We need 400,000 propellers a year, two for each 69 g quadcopter; this is the one that turns clockwise seen from above. It sits on top of an upright brushed motor with a plain 1.0 mm shaft that stands 4.5 mm out of the motor's face. The motor's sleeve ends 0.6 mm above that face, is 9.2 mm across and has a 5.6 mm hole. The nearest body wall is 38 mm from the axis.

At full throttle the motor gives 1.33 N mm at about 25,500 rpm, and we want 0.30 N of thrust from it. Hover takes 0.17 N, and flight time matters, so use the room. The blades will hit furniture and fingers. Users replace them by hand, without tools, and they must not fly off.

Hover power falls as the disc grows, but the motor's torque limits it. I choose two blades, 57 mm across, with 30 mm pitch. Thrust at that size is an estimate to be tested.

The blades are widest, 8.0 mm, at a radius of 16 mm and about 1 mm thick there. The section is flat below, with a round nose and a 0.3 mm trailing edge, about as thin as the mould fills. Near the hub I limit the twist, so the blade clears the motor's sleeve.

Polypropylene bends on impact. At 25,500 rpm a blade of at most 0.2 g pulls with about 20 N on some 2.8 mm² at the root, or 7 to 8 MPa, which it carries easily.

The hub is 3.3 mm across with a 0.96 mm bore, 4 mm deep, so it presses onto the shaft. That it holds in flight yet pulls off by hand is to be tested. It stops 0.5 mm from the motor's face. Injection moulding in a polished tool, gated at the hub, treats both blades alike.

The anticlockwise twin fits the same shaft, and without a mark users could hardly tell the two apart. Swapped, it pushes down and tips the craft over at take-off. So each blade bears a raised A on its flat face near the hub, 2 mm high and 0.15 mm proud. It lies outside the sleeve's edge, where it can be read from below. I ask the twin's designer for a B of the same size in its place, because a plain mirror image of this part would still read A. A belongs on the front left and rear right motors, B on the other two; the user's leaflet must show this.

The model, in CadQuery:

```python
"""Propeller A, drawn upside down: z = 0 is the hub's top, and the motor's face lies at z = 5.65."""

import math
import cadquery as cq

SIDES = (1, -1)  # the blade's flat face, its convex face
SHAFT_D = 1.0
SHAFT_OUT = 4.5
SHAFT_PRESS = 0.04
PROP_HUB_D, PROP_HUB_H, PROP_GAP, BLADE_Z, PROP_PITCH = 3.3, 5.15, 0.5, 2.8, 30
BLADE = [(1.0, 2.2, 1.4), (4, 4.7, 1.25), (7, 6.2, 1.15), (10, 7.2, 1.1), (13, 7.8, 1.05), (16, 8.0, 1.0), (19, 7.8, 1.0), (22, 7.1, 1.0),
         (24.2, 6.2, 0.95), (26, 5.0, 0.9), (27.5, 3.3, 0.85), (28.2, 1.9, 0.8), (28.5, 0.9, 0.75)]  # radius, chord, thickness
BLADE_STEEPEST, BLADE_EDGE = 0.5, 0.3  # the trailing edge is as fine as the mould fills
BLADE_BACK = [(0.94, 0.22), (0.72, 0.7), (0.3, 1), (-0.2, 0.97), (-0.6, 0.77)]  # the section's convex face: parts of the half chord, and of its rise
MARK = [[(-0.9, -1), (-0.5, -1), (0, 0.43), (0.5, -1), (0.9, -1), (0.2, 1), (-0.2, 1)], [(-0.4, -0.5), (0.4, -0.5), (0.4, -0.15), (-0.4, -0.15)]]  # the letter A: legs, bar
MARK_AT, MARK_H, MARK_ROOT = 6.5, 0.17, 0.2  # radius; height and root along the shaft: 0.17 there is 0.15 square to the sloping face


def spun(profile):
    """A profile (r, z), revolved about the Z axis."""
    return cq.Workplane("XZ").polyline(profile).close().revolve(360, (0, 0, 0), (0, 1, 0))


def blade_slope(radius):
    return min(PROP_PITCH / (2 * math.pi * radius), BLADE_STEEPEST)


def blade_section(radius, chord, thickness):
    """An aerofoil with a round nose at +y, flat behind and convex toward -z, where the thrust goes."""
    at = lambda y, z: (y, BLADE_Z - y * blade_slope(radius) + z)
    half, edge, rise = chord / 2, BLADE_EDGE / 2, thickness - BLADE_EDGE
    chin, tail = at(0.8 * half, edge), [at(-half, side * edge) for side in SIDES]
    back = [chin, at(0.95 * half, 0.8 * edge), at(half, 0), *(at(half * along_chord, -edge - rise * part) for along_chord, part in BLADE_BACK), tail[1]]
    return (
        cq.Workplane("YZ", origin=(radius, 0, 0))
        .spline(back, parameters=[0, 0.08, 0.13, 0.19, 0.31, 0.48, 0.68, 0.84, 1])
        .lineTo(*tail[0])
        .close()
        .val()
    )


def make_propeller_a():
    r, bore = PROP_HUB_D / 2, (SHAFT_D - SHAFT_PRESS) / 2
    blade = cq.Workplane(obj=cq.Solid.makeLoft([blade_section(*row) for row in BLADE]))
    flat = cq.Plane(origin=(MARK_AT, 0, BLADE_Z + BLADE_EDGE / 2 - MARK_ROOT), xDir=(1, 0, 0), normal=(0, blade_slope(MARK_AT), 1))
    for stroke in MARK:  # on both blades, for balance; the walls follow the mould's pull
        outline = cq.Workplane(flat).polyline(stroke).close().val()
        raised = cq.Solid.extrudeLinear(outline, [], cq.Vector(0, 0, MARK_ROOT + MARK_H))
        blade = blade.union(cq.Workplane(obj=raised))
    hub = spun([(0, 0), (r - 0.9, 0), (r - 0.3, 0.6), (r, 1.5), (r, PROP_HUB_H - 1.3), (r - 0.15, PROP_HUB_H), (0, PROP_HUB_H)])
    floor = PROP_HUB_H + PROP_GAP - SHAFT_OUT
    shaft = spun([(0, floor), (bore, floor), (bore, PROP_HUB_H - 0.3), (bore + 0.3, PROP_HUB_H), (0, PROP_HUB_H)])  # for a 1 mm motor shaft
    return hub.union(blade).union(blade.rotate((0, 0, 0), (0, 0, 1), 180)).cut(shaft)


result = make_propeller_a()
```
